A quadcopter's body is two decks 50 mm apart. This is the upper one; it closes the body and carries two masts. Datum: its centre, x right, y to the tail.

- Four arm brackets on the 45° diagonals: M3 at radii 114 and 127, 10 either side of the diagonal. Their ears rise past the plate from radius 133.5.
- Spacers: M3 at (±25, ±128); M4 at (±114, ±29) and (±136, ±29).
- Antenna post's foot at (0, 0): four M3 on a 32 mm circle, at 45°. Mast's foot at (0, 85): the same on 44 mm.
- Leads, 7 mm across together, pass at (-24, 52). The post's foot has a 10 mm duct at (0, 0), to be kept open.
- A key must reach M3 screws below, at (±77, ±45) and (±99, ±45).
- Canopy's inside: 340 wide, 302 long.
- At full thrust each arm pushes inward with 890 N.
- Low mass; 50 a year.

The plate is a flat web between bolted joints, so I cut it by laser from 2 mm 7075-T6 and need no tooling for 50 a year.

The corners are cut back to 132 mm on the diagonals, 1 mm short of the brackets' ears. That still leaves 3.5 mm of metal outside the outer M3 holes.

Three windows, two of 66 by 76 mm and one of 64 by 64, take out about 77 g. The rear has none, because the mast's foot needs the metal there. The narrowest neck between two windows, on a front diagonal, is 16.5 mm wide. If it took the whole 890 N it would see 27 MPa, far below the alloy's yield. The windows' corners have a 12 mm radius.

Screw holes are 3.4 and 4.5 mm. The eight key holes are 5 mm, enough for a key but not for a screw's head. The post's duct gets a 10 mm hole. The leads would pass a 10 mm hole too, but its laser-cut edge would be bare, and leads that rub on it in flight can wear through and short. So their hole is 12 mm and takes a rubber grommet for a 2 mm plate, with an 8 mm bore, which still passes the 7 mm of leads.

The part in CadQuery (millimetres):

```python
"""Upper plate."""

import math
import cadquery as cq

M3 = 3
M4 = 4
CLEAR = {M3: 3.4, M4: 4.5}
ARM_ANGLES = (225, 315, 45, 135)
ROOT_R = 150
ROOT_SCREWS = [(x, y) for x in (-36, -23) for y in (-10, 10)]
PLATE_T = 2
UPPER_OUTLINE = [(163, 42), (110, 77), (77, 110), (62, 145)]  # one quarter
SPACERS = [(25, 128)]
KEY_HOLE = 5  # over the screws that hold the rails
UPPER_WINDOWS = [(-72, 0, 66, 76), (72, 0, 66, 76), (0, -72, 64, 64)]
CANOPY_DUCT = (-24, 52)
GROMMET_HOLE = 12  # for a rubber grommet with an 8 mm bore, which keeps the leads off the cut edge
BRACKET_BOLTS = [(x, y) for x in (114, 136) for y in (-29, 29)]
RAIL_X = 88
HANGER_Y = 45
CLAMP_PITCH = 22
MAST_Y = 85
POST_PCD = 32
POST_DUCT = 10
MAST_PCD = 44


def across(width):
    return -width / 2, width / 2


def turned(point, angle):
    c, s = math.cos(math.radians(angle)), math.sin(math.radians(angle))
    return point[0] * c - point[1] * s, point[0] * s + point[1] * c


def circle_of(pcd, first=45):
    return [turned((pcd / 2, 0), first + 90 * k) for k in range(4)]


def mirrored(points):
    return [(s * x, y) for s in (1, -1) for x, y in points]


def quartered(points):
    """One quarter's points, all the way round."""
    half = [*points, *((-x, y) for x, y in reversed(points))]
    return [*half, *((-x, -y) for x, y in half)]


ROOT_HOLES = [turned((ROOT_R + x, y), a) for a in ARM_ANGLES for x, y in ROOT_SCREWS]
SPACER_HOLES = quartered(SPACERS)
LEG_HOLES = mirrored(BRACKET_BOLTS)
HANGERS = quartered([(RAIL_X, HANGER_Y)])
HANGER_HOLES = [(x + dx, y) for x, y in HANGERS for dx in across(CLAMP_PITCH)]
FOOT_HOLES = circle_of(POST_PCD) + [(x, MAST_Y + y) for x, y in circle_of(MAST_PCD)]

plate = (
    cq.Workplane("XY")
    .polyline(quartered(UPPER_OUTLINE))
    .close()
    .extrude(PLATE_T)
    .edges("|Z")
    .fillet(6)
)
for x, y, width, length in UPPER_WINDOWS:
    window = (
        cq.Workplane("XY", origin=(x, y, 0))
        .rect(width, length)
        .extrude(PLATE_T)
        .edges("|Z")
        .fillet(12)
    )
    plate = plate.cut(window)

plate = (
    plate.faces(">Z")
    .workplane(origin=(0, 0, PLATE_T))
    .pushPoints(ROOT_HOLES + SPACER_HOLES + FOOT_HOLES)
    .hole(CLEAR[M3])
    .pushPoints(LEG_HOLES)
    .hole(CLEAR[M4])
    .pushPoints(HANGER_HOLES)
    .hole(KEY_HOLE)
    .pushPoints([(0, 0)])
    .hole(POST_DUCT)
    .pushPoints([CANOPY_DUCT])
    .hole(GROMMET_HOLE)
)

result = plate
```
